This is the output member of a cycloidal arm joint rated at 115 N m. With the reducer's mounting face as zero, it runs in two 60 x 78 x 10 bearings at -10 to 0 and 2 to 12 mm, whose inner rings, with a 2 mm spacer ring between them, the link's screws must clamp against it; the link's hub has a 34 mm centring bore, 4 mm deep from -10, and brings six M5 screws and two 5 mm dowels, all on a 48 mm circle. Two 7 mm discs start at 27.5 and 35.5 mm and push six 10 x 28 mm steel pins on a 71 mm circle, which this part must hold and which end at 42.5 mm, and the input shaft's 12 x 24 x 6 bearing sits inside at 20.5 mm. The housing around it has a 92 mm bore beyond the bearings. We make four a year, and they run in grease.

Bearings, link and input shaft all share one axis, so it's a turned part: a 60.01 mm journal, a 64 mm shoulder for the inner ring, and a 91 mm flange. The journal stops at -9.8, 0.2 short of the bearing's outer face, so the screws clamp the bearings and not the carrier.

The pins decide the rest. Each disc passes half the torque, and its hardest-pressed pin takes 4 × 57.5 / (6 × 0.0355) = 1,080 N. For the outer disc that acts 12 mm above the seat's mouth. In a seat 12.5 deep this gives about 84 MPa at the mouth. The pins are pressed in with 0.03 mm of grip so that they don't rock, and that stress adds to the load, so I take 7075-T6.

The seats are blind, with a 1.5 mm floor, so each pin stops at its depth. Six 14 mm pockets between them save weight. The dowel holes are reamed through the hub, so both dowels carry torque.

The model, in FreeCAD:

```python
"""Carrier."""

import math
import FreeCAD as App
import Part
from FreeCAD import Vector

BEARINGS = {"608": (8, 22, 7), "685": (5, 11, 5), "688": (8, 16, 5), "6002": (15, 32, 9), "6802": (15, 24, 5), "6805": (25, 37, 7), "6806": (30, 42, 7),
            "6812": (60, 78, 10), "6901": (12, 24, 6), "6902": (15, 28, 7)}
LEAD_IN = 0.4
METAL_GRIP = 0.02
BEARING_GRIP = 0.01
SMALL_BEARING_GRIP = 0.005  # k5, on journals to 10


def polar(r, angle):
    return r * math.cos(math.radians(angle)), r * math.sin(math.radians(angle))


def bolt_circle(d, count, first=0):
    return [polar(d / 2, first + 360 * k / count) for k in range(count)]


def holes(d, points, start, end):
    return [Part.makeCylinder(d / 2, end - start, Vector(x, y, start)) for x, y in points]


def side_profile(start, steps, lead, outward):
    """(r, z) along a row of steps (diameter, end), with a lead-in on each edge that stands out."""
    points, z = [], start
    for k, (d, end) in enumerate(steps):
        before = outward * (d - steps[k - 1][0]) if k else d
        after = outward * (d - steps[k + 1][0]) if k + 1 < len(steps) else d
        c = lead if end - z > 4 * lead else 0
        edge = d / 2 - outward * c
        points += [(edge, z), (d / 2, z + c)] if c and d and before > 3 * c else [(d / 2, z)]
        points += [(d / 2, end - c), (edge, end)] if c and d and after > 3 * c else [(d / 2, end)]
        z = end
    return points


def stepped(start, outside, inside, lead=LEAD_IN):
    """A round piece from its steps (diameter, end), outside and inside."""
    inner = side_profile(start, inside, lead, -1)
    section = [Vector(r, 0, z) for r, z in side_profile(start, outside, lead, 1) + inner[::-1]]
    face = Part.Face(Part.makePolygon(section + section[:1]))
    return face.revolve(Vector(0, 0, 0), Vector(0, 0, 1), 360)


def drilled_hole(d, x, y, start, end):
    """A blind hole with its drill's point."""
    bore = Part.makeCylinder(d / 2, end - start, Vector(x, y, start))
    return bore.fuse(Part.makeCone(d / 2, 0, 0.3 * d, Vector(x, y, end)))


def journal(size):
    inside = BEARINGS[size][0]
    return inside + (BEARING_GRIP if inside > 10 else SMALL_BEARING_GRIP)


PINS = 41
LOBES = PINS - 1
RING_Z = 27
DISC_T, FIRST_DISC_Z, SECOND_DISC_Z = 7, 27.5, 35.5
MAIN_W = BEARINGS["6812"][2]
MAIN_RIB = 2
MAIN_SHOULDER = 64
CLAMP_GAP = 0.2
MAIN_Z = (-MAIN_W, MAIN_RIB)
MAIN_TOP, CARRIER_FACE = MAIN_Z[1] + MAIN_W, MAIN_Z[0] + CLAMP_GAP
DRIVE_PIN_D = 10
DRIVE_PIN_L = 28
DRIVE_PIN_GRIP = 0.03
DRIVE_PIN_Z = SECOND_DISC_Z + DISC_T - DRIVE_PIN_L
DRIVE_PIN_TURN = 90 / LOBES  # a quarter of a lobe, so that one disc is the other turned over
DRIVE_PINS = bolt_circle(71, 6, DRIVE_PIN_TURN)
CARRIER_CORES, CARRIER_CORE_D = bolt_circle(72, 6, DRIVE_PIN_TURN + 30), 14
LINK_BOLTS, LINK_PILOT = bolt_circle(48, 6, 30), 34
LINK_SPIGOT = LINK_PILOT - 0.03
LINK_DOWELS = bolt_circle(48, 2)
LINK_DOWEL_FLOOR = 5.5
FOOT_BEARING_Z = FIRST_DISC_Z - 1 - BEARINGS["6901"][2]
ECCENTRIC_SEAT = BEARINGS["6901"][1] - METAL_GRIP
CARRIER = (MAIN_Z[0] - 3, [(LINK_SPIGOT, CARRIER_FACE), (journal("6812"), MAIN_TOP), (MAIN_SHOULDER, MAIN_TOP + 1), (91, RING_Z)],
           [(28, FOOT_BEARING_Z - 3), (21, FOOT_BEARING_Z), (ECCENTRIC_SEAT, RING_Z)])
CARRIER_THREAD = 18

cuts = holes(5, LINK_BOLTS, CARRIER_FACE, CARRIER_FACE + CARRIER_THREAD)
cuts += holes(DRIVE_PIN_D - DRIVE_PIN_GRIP, DRIVE_PINS, DRIVE_PIN_Z, RING_Z)
cuts += holes(CARRIER_CORE_D, CARRIER_CORES, DRIVE_PIN_Z, RING_Z)
for x, y in LINK_DOWELS:
    cuts.append(drilled_hole(5 - METAL_GRIP, x, y, CARRIER_FACE, LINK_DOWEL_FLOOR))

result = stepped(*CARRIER).cut(cuts)
Part.show(result)
```
